The height setting of a welding torch needs its fixed frame. A slider moves up and down in it on two rods, driven by a hand screw, and we want 50 mm of stroke.

Datum: the frame's back face and vertical centre line; heights count from a bar's axis behind it. At the back, four M5 screws arrive at 19 mm left and 18 mm right, heights −26 and +24, and two 4 mm dowels at ±14 mm, height −39.

The slider is 42 mm wide and 36 mm high, and its rear face runs 8 mm in front of your datum. Its rods are 8 mm in diameter, at ±14.5 mm and 17 mm forward. The M10 screw lies midway between them, with a 9.98 mm journal at the top and a 5.98 mm one at the foot. A front plate on the slider passes 28.5 mm forward.

A cable clip needs an M4 thread on the right side. The load is a 3 kg torch, 128 mm to one side. 300 a year.

The rods and screw must stay parallel over the whole stroke, so both ends belong to one piece. I mill an open-fronted frame from 6061-T6 and bore both ends in one set-up.

Stroke sets the height. The opening is 91 mm high; less the 36 mm slider, it leaves 55 mm. Two 10 mm ends make 111 mm. The opening is 44 mm wide, 1 mm clear on each side of the slider, and 6 mm walls give 56 mm. The back is 7 mm thick, which leaves 1 mm behind the slider and carries the M5 threads. At 28 mm deep, the frame clears the front plate by 0.5 mm.

Rod holes are 8.02 mm, and M4 set screws through the lower end hold the rods. The screw's upper bore is 10.03 mm, so the M10 thread passes in from above. The foot bore is 6.03 mm. The clip's M4 thread goes through the right wall near the bottom.

The model, in CadQuery:

```python
"""Slide body."""

import cadquery as cq

press = 0.02
lead_in = 0.4
swivel_screws = [(x, z) for x in (-15, 22) for z in (-26, 24)]
swivel_dowels = [(-10, -39), (18, -39)]
slide_x, slide_w, slide_l, slide_low, slide_top, slide_end, slide_side, slide_back = 4, 56, 28, -54, 57, 10, 6, 7
slide_rod_x, slide_rod_y, slide_rod_d, lead_foot = 14.5, 17, 8, 5.98
slide_clip_y, slide_clip_z = 16, -38

w = slide_w / 2
length = slide_top - slide_low
front = cq.Workplane("XZ", origin=(0, slide_l, (slide_low + slide_top) / 2))
back = cq.Workplane("XZ")
top = cq.Workplane("XY", origin=(0, 0, slide_top))
bottom = cq.Workplane("YX", origin=(0, 0, slide_low))  # its local points are (y, x)

room = (
    front.rect(slide_w - 2 * slide_side, length - 2 * slide_end)
    .extrude(slide_l - slide_back)
    .edges("|Y")
    .fillet(3.5)
)
body = front.rect(slide_w, length).extrude(slide_l).edges("|Y").fillet(1.5).cut(room)

body = (
    body.copyWorkplane(back)
    .pushPoints([(x - slide_x, z) for x, z in swivel_screws])
    .hole(5, slide_back)
    .copyWorkplane(back)
    .pushPoints([(x - slide_x, z) for x, z in swivel_dowels])
    .hole(4 - press, slide_back)
)

body = (
    body.copyWorkplane(top)
    .pushPoints([(x, slide_rod_y) for x in (-slide_rod_x, slide_rod_x)])
    .cskHole(slide_rod_d + press, slide_rod_d + press + 2 * lead_in, 90, slide_end)
    .copyWorkplane(bottom)
    .pushPoints([(slide_rod_y, x) for x in (-slide_rod_x, slide_rod_x)])
    .hole(slide_rod_d + press, slide_end)
)

# the rods' set screws
body = (
    body.copyWorkplane(cq.Workplane("ZX", origin=(0, slide_l, 0)))
    .pushPoints([(slide_low + slide_end / 2, x) for x in (-slide_rod_x, slide_rod_x)])
    .hole(4, slide_l - slide_rod_y)
)

body = (
    body.copyWorkplane(top)
    .pushPoints([(0, slide_rod_y)])
    .cskHole(10.03, 10.03 + 2 * lead_in, 90, slide_end)
    .copyWorkplane(bottom)
    .pushPoints([(slide_rod_y, 0)])
    .hole(lead_foot + 0.05, slide_end)
)

body = (
    body.copyWorkplane(cq.Workplane("YZ", origin=(w, 0, 0)))
    .pushPoints([(slide_clip_y, slide_clip_z)])
    .hole(4, slide_side)
)

result = body
```
